- Keeps two spindle bearings apart on a robot's tool spindle and passes the clamping force between their inner rings.
- Spindle journal: 50.01 mm. The inner rings' side faces reach out to about 59 mm.
- A second ring, 10.0 long with a 72.9 bore, stands between the outer rings. Their preload depends on both gaps being equal.
- Five M6 screws clamp the inner rings with about 37 kN in all.
- It turns with the spindle, in a dusty, dry hall, between sealed bearings.
- 60 a year.

Length is what matters here: it must equal the outer ring's 10 mm, or the bearings' preload changes. The faces must also stay parallel under 37 kN. I turn it from stainless 303, which cuts cleanly and won't rust where nobody can see it. Turning alone isn't enough for the length: it can leave the two spacers a hundredth of a millimetre or more apart, and a few microns already shift the preload. So this ring and its outer one are turned 0.1 mm too long, then their faces are ground together in one setting to 10 mm, equal and parallel within 0.002 mm, and the two stay a pair.

The bore is 50.1, so it slides over the 50.01 journal without pressing. A 3.5 mm wall makes the outside 57.1. That stays on the inner rings' faces and far from the still outer spacer at 72.9.

With 0.4 chamfers on its edges and 1 mm on the inner rings' bores, 2.15 mm of each face bears. The pressure is 37 000/(π × 54.15 × 2.15) = about 100 MPa, which the steel carries without yielding.

CAD program (FreeCAD, mm):

```python
"""Inner spacer."""

import FreeCAD as App
import Part
from FreeCAD import Vector

EDGE = 0.4
SPINDLE_BEARING = (50, 80, 16)  # 7010, a back-to-back pair
SPACER_L = 10
SPACER_WALL = 3.5
SPACER_PLAY = 0.1
INNER_SPACER_D = SPINDLE_BEARING[0] + SPACER_PLAY + 2 * SPACER_WALL
d = INNER_SPACER_D
wall = SPACER_WALL
length = SPACER_L
edge = EDGE

tube = Part.makeCylinder(d / 2, length)
tube = tube.cut(Part.makeCylinder(d / 2 - wall, length))
if edge:
    tube = tube.makeChamfer(edge, [e for e in tube.Edges if isinstance(e.Curve, Part.Circle)])

result = tube
Part.show(result)
```
